Under each fork of a 1,500 kg pallet truck, an arm pushes a pair of rollers down to lift the fork. 400 arms a year.

Datum: the arm's pivot, in the fork's middle plane, with the arm level; y toward the fork's tip, z up.

- Pivot: a 20 mm pin, held in plates whose inner faces are 76 mm from the middle. It runs in two bushes, 23 mm outside and 20 long.
- Roller carriage: on a fixed 20 mm pin at (145, 12). It is 116 mm wide over its plates. Its nearer roller, 82 mm across, turns at (92, 12).
- Push rod: its eye, 40 mm wide and 30 deep, turns on a fixed 20 mm pin at (−14.5, 26.2).
- Loads: the rod pushes with 34 kN toward the tip; the carriage pushes up with 6.15 kN, or 6.4 kN with the arm down.
- The arm swings down by 53°.
- Room when level: z from −22 to +46, but only to +34 on the fork's outer side between 61 and 73 mm from the middle, where a lead tube runs.

The rod pushes in the middle, while the carriage needs cheeks outside it. So the arm has two cranks beside the rod's eye, two cheeks beside the carriage, and a cross bar that joins them. Welding these would put seams where 34 kN changes direction. Investment casting makes them one piece, and 400 a year pays for the wax die.

I choose 42CrMo4. The cranks are 12 mm thick, so the rod's pin bears 34,000 / (2 × 12 × 20) = 71 MPa. Each cheek, also 12 mm, bends at about 96 MPa where it leaves the bar: 3.1 kN × 99 mm on a section 40 mm deep.

The bar ends at y = 46, 5 mm short of the roller, and is hollowed in the middle for the rod's eye. The cheeks leave 0.5 mm beside the carriage. Pivot bosses 34 mm across reach to 75 mm, so they take side thrust with 1 mm of play.

All three bores are drilled and reamed in line after casting.

CAD program (CadQuery, mm):

```python
"""Roller arm."""

import math
import cadquery as cq


def polar(radius, angle, about=(0, 0)):
    return about[0] + radius * math.cos(math.radians(angle)), about[1] + radius * math.sin(math.radians(angle))


SIDES = (-1, 1)
ARM_REACH, ARM_CRANK = (145, 12), polar(30, 119)
ROD_W = 40
EYE_DEEP = 30
PIN = 20
BUSH = 23
LUG_T = 12
LUG_PLAY = 1
SIDE_PLAY = 0.5
CRANK_IN = ROD_W / 2 + LUG_PLAY  # a pair of cranks round a rod's eye
BOGIE_IN = 50
BOGIE_T = 8
ARM_HALF = 75
CHEEK_IN = BOGIE_IN + BOGIE_T + SIDE_PLAY


def at_x(x):
    """Workplane for (y, z); it extrudes toward +x."""
    return cq.Workplane("YZ", origin=(x, 0, 0))


def lobes(circles, plane):
    """A band drawn anticlockwise round circles (u, v, radius)."""
    ways = []
    for a, b in zip(circles, circles[1:] + circles[:1]):
        along = math.atan2(b[1] - a[1], b[0] - a[0])
        ways.append(math.degrees(along - math.acos((a[2] - b[2]) / math.dist(a[:2], b[:2]))))
    band = plane.moveTo(*polar(circles[0][2], ways[-1], circles[0]))
    for k, (a, b) in enumerate(zip(circles, circles[1:] + circles[:1])):
        sweep = (ways[k] - ways[k - 1]) % 360
        band = band.threePointArc(polar(a[2], ways[k] - sweep / 2, a), polar(a[2], ways[k], a))
        band = band.lineTo(*polar(b[2], ways[k], b))
    return band.close()


def roller_arm_casting():
    """The arm without its bores. The cross bar takes the rod's thrust out to the bushes."""
    cheek = CHEEK_IN + LUG_T
    casting = (
        at_x(0)
        .polyline([(6, -15), (46, -12), (46, 26), (6, 26)])
        .close()
        .extrude(cheek, both=True)
        .edges("|X and <Y")
        .fillet(2)
        .edges("|X and >Y")
        .fillet(4)
        .cut(cq.Workplane("XY").box(2 * CRANK_IN, 32, 50).translate((0, -4, 5)))
    )
    for s in SIDES:
        boss = at_x(s * CRANK_IN).circle(34 / 2).extrude(s * (ARM_HALF - CRANK_IN))
        crank = lobes(
            [(0, 0, 17), (27, 8, 17), (2, 24, 18), (*ARM_CRANK, EYE_DEEP / 2)], at_x(s * CRANK_IN)
        ).extrude(s * LUG_T)
        arm_cheek = lobes([(0, 0, 17), (*ARM_REACH, 18), (40, 4, 22)], at_x(s * CHEEK_IN)).extrude(s * LUG_T)
        casting = casting.union(boss).union(crank).union(arm_cheek)
    return casting


arm = roller_arm_casting()
for across, spot in ((BUSH, (0, 0)), (PIN, ARM_REACH), (PIN, ARM_CRANK)):
    arm = arm.cut(at_x(-ARM_HALF).moveTo(*spot).circle(across / 2).extrude(2 * ARM_HALF))

result = arm
```
